- The palm-side cover of a prosthetic hand, and the surface against which it grips.
- Datum: wrist flexion axis; x to the fingers, y to the back of the hand, z to the thumb.
- A metal plate's underside lies at y = −6. Three 2.2 mm tapping screws pass through it at (x, z) = (66, −22), (70, 16.25), (20, −25). A fourth, at (14.5, 33), misses the plate. All end in posts of the back cover, whose feet stand at y = −3. The covers meet at y = 7.
- The wrist's barrel, 21 mm in radius, swings ±30° in the rear.
- Thumb drive: round an axis along x at y = −2.6, z = 27. The thumb swings out between x = 22 and 52.
- Fingers fold in from about 10 mm behind their axes, at x = 91 to 98.
- A rubber pad, 26 × 30 × 1.5 mm, is centred at (45, −12).
- Load: 5 kg on the pad.
- Room: y down to −26, z within ±51.
- Sweat, splashes. 50 a year.

Hollow, freeform and cut open for wrist, thumb and fingers, this cover would need a costly mould. It is printed in black PA12, with walls of 1.8 mm.

A hand-shaped body gives the palm. The thumb's drive needs more room than that, so a ball 19.3 mm in radius is added round its axis. The thumb passes through a slot from x = 21.3 to 52.4.

Gripped objects press on the rubber pad. It lies in a recess with 1.5 mm of nylon under it and at least 1.3 mm around it. At its middle, its face ends about level with the palm. Toward the little finger the palm curves away, and a recess cut into it alone would run out: along z = −27 the palm's surface lies at about y = −18.5, so the pad's edge would hang 0.5 mm clear of it and stand 2 mm proud, where it could catch and peel. So nylon is added from y = −17.5 to −20.5 over the pad's outline, 1.5 mm larger all round, and the recess is cut into that; the pad has a full floor and a rim 1.3 mm wide, no lower than its face. Toward the little finger this rim makes a step of about 2.5 mm on the palm.

Four bosses, 7.4 mm across, take the screws. Three bear on the plate, so the same screws clamp plate and both covers. The fourth reaches on to y = −3, where the back cover's post stands. The heads are sunk in 4.8 mm holes.

Between the wrist's opening and the thumb's slot little wall is left, so the heel is solid below y = −17.5.

The model, in build123d:

```python
"""Palm shell."""

import math
from bisect import bisect
from functools import cache
from itertools import accumulate
from build123d import *

BOOT = ((21, 0), (21, 13), (19, 21), (13, 25.4), (0, 26.5))
HAND = ((-12, -21, 21, -26, 31, 2.5), (0, -22, 22.5, -28, 36.5, 2.6), (12, -22.5, 23.5, -31, 39.5, 2.8), (30, -21.5, 24, -36, 41.5, 3.2),
        (55, -20, 24, -41.5, 41.5, 3.5), (78, -17, 23, -44.5, 39.5, 4.2), (96, -13, 21, -44.5, 37.5, 4.6), (112, -10, 19.5, -43.5, 36.5, 4.6))
HAND_WALL, HAND_SEAM_Y, WINDOW_X, WINDOW_Z, WINDOW_R = 1.8, 7, 10.5, 27.6, 7
HEEL_Y = -17.5  # the shell is solid below this, between the wrist's window and the thumb's slot
THENAR = ((7, -6), (13.5, 0), (17, 10), (18.6, 20), (19.3, 30), (19.3, 41), (18.8, 52), (15, 60), (7, 65))  # radius and x of the ball of the thumb
THUMB_SLOT_X = (21.3, 52.4)
THUMB_SLOT_Z = 7
KNUCKLE_LIP_Y = 9
PLATE_SCREWS = ((66, -22), (70, 16.25), (20, -25))
THENAR_SCREW = (14.5, 33)
HAND_SCREW_Y = -9
HAND_SCREWS = (*PLATE_SCREWS, THENAR_SCREW)
PALM_PAD = (26, 30)
PALM_PAD_AT = (45, -12)
PALM_PAD_Y = -19
PAD_T = 1.5
PLATE_Y = -3
PLATE_T = 3
BRACE_T = 1
KNUCKLES = {"index": (96, 26), "middle": (98, 6.5), "ring": (96, -13), "little": (91, -32.5)}
SPLAY = {"little": 5}  # its motor follows the palm's taper
BLOCK_W = 16
BLOCK_WALL_X = -9.5
BLOCK_BASE = -0.4
KNUCKLE_Y = PLATE_Y + BRACE_T - BLOCK_BASE
SWIVEL_AT = (28, PLATE_Y - BLOCK_BASE, 27)
CUT = Mode.SUBTRACT
Y = Vector(0, 1, 0)


def section(x, y0, y1, z0, z1, n, mid):
    """The outline across X at x: y0 to y1 wide at height mid, z0 to z1 high; n (above, below): 2 an ellipse, 6 nearly square."""
    y, half, edges = (y0 + y1) / 2, (y1 - y0) / 2, []
    for high, power in zip((z1 - mid, z0 - mid), n):
        turns = [k * math.pi / 400 for k in range(401)]
        rise = [abs(math.sin(t)) ** (2 / power) if 0 < k < 400 else 0 for k, t in enumerate(turns)]
        fine = [Vector(x, y + half * math.copysign(abs(math.cos(t)) ** (2 / power), math.cos(t)), mid + high * r) for t, r in zip(turns, rise)]
        run = [0, *accumulate((b - a).length for a, b in zip(fine, fine[1:]))]
        spots = [(bisect(run, s := run[-1] * k / 12) - 1, s) for k in range(1, 12)]
        points = [fine[0], *(fine[i] + (fine[i + 1] - fine[i]) * ((s - run[i]) / (run[i + 1] - run[i])) for i, s in spots), fine[-1]]
        ways = [Vector(0, 0, math.copysign(run[-1] / 12, way * high)) for way in (1, -1)]
        edges.append(Edge.make_spline(points, ways, parameters=list(range(13)), scale=False))
    return Wire(edges)


def domed(row, depth):
    """Rows that close an end over depth."""
    x, y0, y1, z0, z1, n, mid = row
    y = (y0 + y1) / 2
    return [(x + depth * (1 - math.sqrt(1 - f * f)), y + (y0 - y) * f, y + (y1 - y) * f, mid + (z0 - mid) * f, mid + (z1 - mid) * f, n, mid)
            for f in (0.15, 0.3, 0.45, 0.6, 0.75, 0.87, 0.95, 1)]


def even(rows, count):
    """Rows at even steps, on curves that pass through the given ones and never overshoot them."""
    flat = [(*r[:5], *(r[5] if isinstance(r[5], tuple) else (r[5], r[5])), r[6]) for r in rows]
    steps = [math.hypot(b[0] - a[0], max(abs(v - u) for u, v in zip(a[1:5], b[1:5]))) for a, b in zip(flat, flat[1:])]
    rates = [[(v - u) / h for u, v in zip(a, b)] for a, b, h in zip(flat, flat[1:], steps)]
    slopes = [rates[0], *([2 * p * q / (p + q) if p * q > 0 else 0 for p, q in zip(a, b)] for a, b in zip(rates, rates[1:])), rates[-1]]
    out = []
    for i in range(count):
        s, k = i * sum(steps) / (count - 1), 0
        while k < len(steps) - 1 and s > steps[k]:
            s, k = s - steps[k], k + 1
        t, h = s / steps[k], steps[k]
        r = [(1 + 2 * t) * (1 - t) ** 2 * a + t * (1 - t) ** 2 * h * p + t * t * (3 - 2 * t) * b + t * t * (t - 1) * h * q
             for a, b, p, q in zip(flat[k], flat[k + 1], slopes[k], slopes[k + 1])]
        out.append((*r[:5], (r[5], r[6]), r[7]))
    return out


@cache
def body(rows, wall=0.0, tip=0, count=14, upright=False):
    """A smooth solid along X through rows (x, y0, y1, z0, z1, n, mid). With wall: the room inside, open at both ends.
    tip: the depth of a dome that closes the last row. upright: the rows run along Z, and their z is X."""
    rows = [(*r[:6], r[6] if len(r) > 6 else (r[3] + r[4]) / 2) for r in rows]
    if wall:
        near = [(rows[max(k - 1, 0)], rows[min(k + 1, len(rows) - 1)]) for k in range(len(rows))]
        rows = [(r[0], *(r[i] + wall * math.hypot(1, (b[i] - a[i]) / (b[0] - a[0])) * (1 if i % 2 else -1) for i in range(1, 5)), *r[5:])
                for r, (a, b) in zip(rows, near)]
        rows = [(rows[0][0] - 1, *rows[0][1:]), *rows[1:-1], (rows[-1][0] + 1, *rows[-1][1:])]
    if tip:
        rows = rows[:-1] + domed(rows[-1], -tip)[::-1]
    plane = Plane.ZY.rotated((0, 0, 180)) if upright else Plane.XY
    return Solid.make_loft([plane * section(*r) for r in even(rows, count)])


def curved(*points, foot, ways=None):
    """The half section of a dome about Z: a smooth curve through (radius, z) points, closed by the straight corners in foot."""
    curve = Edge.make_spline([Vector(*p) for p in points], ways)
    return Plane.XZ * Face(Wire([curve, *Wire.make_polygon([points[-1], *foot, points[0]], close=False).edges()]))


def brick(x, y, z):
    """A box from three (from, to) spans."""
    return Solid.make_box(x[1] - x[0], y[1] - y[0], z[1] - z[0], Plane((x[0], y[0], z[0])))


def rod(d, start, way, length):
    """A cylinder of diameter d from a point along a direction."""
    return Solid.make_cylinder(d / 2, length, Plane(start, z_dir=way))


def rounded(corners, radius):
    """A polygon with all its corners rounded."""
    face = Face(Wire.make_polygon([Vector(*p) for p in corners]))
    face = face if face.normal_at().Z > 0 else -face
    return face.fillet_2d(radius, face.vertices())


@cache
def boot(grow):
    """The barrel about the flexion axis over which the palm slides."""
    edge = [(r + grow * math.cos(k * math.pi / 8) if r else 0, z + grow * math.sin(k * math.pi / 8)) for k, (r, z) in enumerate(BOOT)]
    return Solid.revolve(curved(*[(r, -z) for r, z in edge[:0:-1]], *edge, foot=[]), 360, Axis.Z)


KNUCKLE_PLACES = [Pos(x, KNUCKLE_Y, z) * Rot(0, SPLAY.get(name, 0), 0) for name, (x, z) in KNUCKLES.items()]


def on_palm(knuckle, x, z):
    """A place under a knuckle block, in the palm's x and z."""
    at = (knuckle * Pos(x, 0, z)).position
    return at.X, at.Z


KNUCKLE_PITCH = KNUCKLES["index"][1] - KNUCKLES["middle"][1]


def knuckle_line(offset, half=BLOCK_W / 2):
    """Corners along the row of knuckles, from the little finger to the index, offset along x."""
    return [on_palm(knuckle, offset, side * half) for knuckle in reversed(KNUCKLE_PLACES) for side in (-1, 1)]


def across(outline, y0, y1):
    """An outline in the palm's x and z, drawn out from y0 to y1."""
    return Solid.extrude(Pos(0, y0, 0) * (Plane.XZ * outline), Y * (y1 - y0))


def hand_openings():
    """The window round the wrist's barrel, and the room in which the fingers swing."""
    window = rounded([(-40, -70), (WINDOW_X, -70), (WINDOW_X, WINDOW_Z), (-40, WINDOW_Z)], WINDOW_R)
    line = knuckle_line(BLOCK_WALL_X - 1, KNUCKLE_PITCH / 2 - 1.5)
    swing = Face(Wire.make_polygon([(line[0][0], -70), *line[1:-1], (line[-1][0], 70), (150, 70), (150, -70)]))
    return [across(window, -50, 50), boot(0.7), across(swing, -50, KNUCKLE_LIP_Y)]


def thenar(wall):
    """The ball of the thumb, turned about the swivel's axis; three folds run round it."""
    edge = [(r - wall, x) for r, x in THENAR]
    edge[0], edge[-1] = (edge[0][0], edge[0][1] + wall), (edge[-1][0], edge[-1][1] - wall)
    solid = Solid.revolve(curved(*edge, foot=[(0, edge[-1][1]), (0, edge[0][1])]), 360, Axis.Z)
    if not wall:
        solid = solid.cut(*[Solid.make_torus(r + 0.5, 1, Plane.XY.offset(x)) for r, x in THENAR[1:4]])
    return solid.rotate(Axis.Z, 90).rotate(Axis.Y, 90).translate((0, *SWIVEL_AT[1:]))


def palm_pad_outline(grow):
    (x, z), dx, dz = PALM_PAD_AT, PALM_PAD[0] / 2 + grow, PALM_PAD[1] / 2 + grow
    return rounded([(x - dx, z - dz), (x + dx, z - dz), (x + dx, z + dz), (x - dx, z + dz)], 7 + grow)


under = PLATE_Y - PLATE_T
with BuildPart() as room:
    add([body(HAND, HAND_WALL), thenar(HAND_WALL)])
    add([*(rod(7.4, (x, under if (x, z) in PLATE_SCREWS else PLATE_Y, z), -Y, 40) for x, z in HAND_SCREWS),
         across(palm_pad_outline(1.5), -40, PALM_PAD_Y + 1.5), brick((WINDOW_X - 1, THUMB_SLOT_X[0]), (-40, HEEL_Y), (-50, 50))], mode=CUT)
with BuildPart() as shell:
    # the palm curves away under the pad's edge, so a raised bed takes the recess
    add([body(HAND), thenar(0), across(palm_pad_outline(1.5), PALM_PAD_Y - PAD_T, PALM_PAD_Y + 1.5)])
    add(room.part, mode=CUT)
    split(bisect_by=Plane.ZX.offset(HAND_SEAM_Y - 0.1), keep=Keep.BOTTOM)
    add(hand_openings(), mode=CUT)
    add([brick(THUMB_SLOT_X, (-50, 50), (THUMB_SLOT_Z, 70)), across(palm_pad_outline(0.2), -40, PALM_PAD_Y)], mode=CUT)
    for x, z in HAND_SCREWS:
        add([rod(2.5, (x, 0, z), -Y, 40), rod(4.8, (x, HAND_SCREW_Y, z), -Y, 40)], mode=CUT)

result = shell.part
```
